- For the elbow of a robot arm: hold the outer race of the crossed roller bearing in its seat, and carry the seal that keeps dust out of it.
- Datum: the front face of that race, which is 75 to 90 mm across and stands 0.2 mm proud of its housing.
- The housing is 124 mm across. Eight M4 screws on a 115 mm circle pass through it into the casting behind. A 4 mm dowel at 57.5 mm radius stands 4 mm past the datum.
- In front, a turning collar 105 mm across starts 7 mm from the datum, and the next link's face, 110 mm across, 11 mm from it.
- Seal: 72 × 84 × 4 mm, running on a 72 mm track.
- The collar has a 3.05 mm notch at 51.3 mm radius. With a 3 mm pin through it, opposite the dowel, the joint must stand at its zero.
- Tilting load: 250 N m, when the base pushes the stretched arm sideways.
- Quantity: 60 a year.

The length in front settles this ring. Of the 11 mm up to the next link, an M4 head needs 4 and 1 must stay free, so the ring is 6 mm thick. The heads stand outside the turning collar, 1.5 mm clear of it.

It is turned from 6061-T6 in two chuckings and then drilled. The 84 mm bore seats the seal, and a 1 mm lip at 81 mm stops it from moving forward. What is left of the rear face bears on the race from 84 to 90 mm. The eight screws, of class 12.9, pull with about 54 kN, but they stand outside the race. Under 3 kN is enough to tip the ring until its rim closes the 0.2 mm gap to the housing. From then on it is a lever, with the race's edge at 44.7 mm radius, the screws at 57.5 and the rim at 61.7. The race gets 4.2/17 of the pull, or 13 kN, and the ring's stiffness against tipping adds 2. These 15 kN are 55 N per mm of the race, while the tilting load pulls with about 42. So the race stays seated, but only while the screws keep about 39 of their 54 kN.

The weak spot is under the screw heads. About 300 MPa there is slightly over the alloy's yield, so they bed in and need tightening again after the first run.

A blind hole of 3.02 mm in the front face takes the zero pin. It stops short of the bearing side.

CAD program (CadQuery, mm):

```python
"""Middle clamp ring. z = 0 is the next link's face, and z runs toward the bearing: the race's front face, the brief's datum, lies at z = 11."""

import cadquery as cq

barrel = 124                    # across the housing
spigot = 96                     # across the spigot that enters a port
case = (8, 4, 20, 115)          # screws into the housing: count, thread, length, circle
roller = (60, 90, 13)           # crossed roller bearing: bore, outside, width
clamp = 6                       # thickness of the clamp ring

gap = case[1] + 1               # room for screw heads before the clamp ring
race = gap + clamp              # front of the crossed roller bearing
seal = roller[0] + 0.8 * (roller[1] - roller[0])    # seat of the output seal

CASE_DOWEL = (4, 16)        # clocks clamp ring and cartridge in the housing
PORT_DOWEL = (3, 8)
THREADS = {3: (0.5, 3.4, 5.5), 4: (0.7, 4.5, 7), 5: (0.8, 5.5, 8.5), 6: (1, 6.6, 10), 8: (1.25, 9, 13), 10: (1.5, 11, 16)}

# Half section of the turned ring, with its chamfers
ring = (
    cq.Workplane("XZ")
    .polyline([
        (seal / 2 - 1.5, gap),
        (barrel / 2 - 0.5, gap),
        (barrel / 2, gap + 0.5),
        (barrel / 2, race - 0.3),
        (barrel / 2 - 0.3, race),
        (seal / 2 + 0.3, race),
        (seal / 2, race - 0.3),
        (seal / 2, gap + 1),
        (seal / 2 - 1.5, gap + 1),
    ])
    .close()
    .revolve(360, (0, 0), (0, 1))
)

# Clearance holes for the case screws
count, thread, _, circle = case
screws = (
    cq.Workplane("XY", origin=(0, 0, gap))
    .polarArray(circle / 2, 180 / count, 360, count)
    .circle(THREADS[thread][1] / 2)
    .extrude(clamp)
)

case_dowel = (
    cq.Workplane("XY", origin=(-circle / 2, 0, gap))
    .circle((CASE_DOWEL[0] + 0.02) / 2)
    .extrude(clamp)
)

# Blind hole with a drill point, from the face at the screw heads
across, depth = PORT_DOWEL[0] + 0.02, clamp - 2
port_dowel = (
    cq.Workplane("XZ", origin=(spigot / 2 + 3.3, 0, gap))
    .polyline([(0, 0), (across / 2, 0), (across / 2, depth), (0, depth + 0.3 * across)])
    .close()
    .revolve(360, (0, 0), (0, 1))
)

result = ring.cut(screws).cut(case_dowel).cut(port_dowel)
```
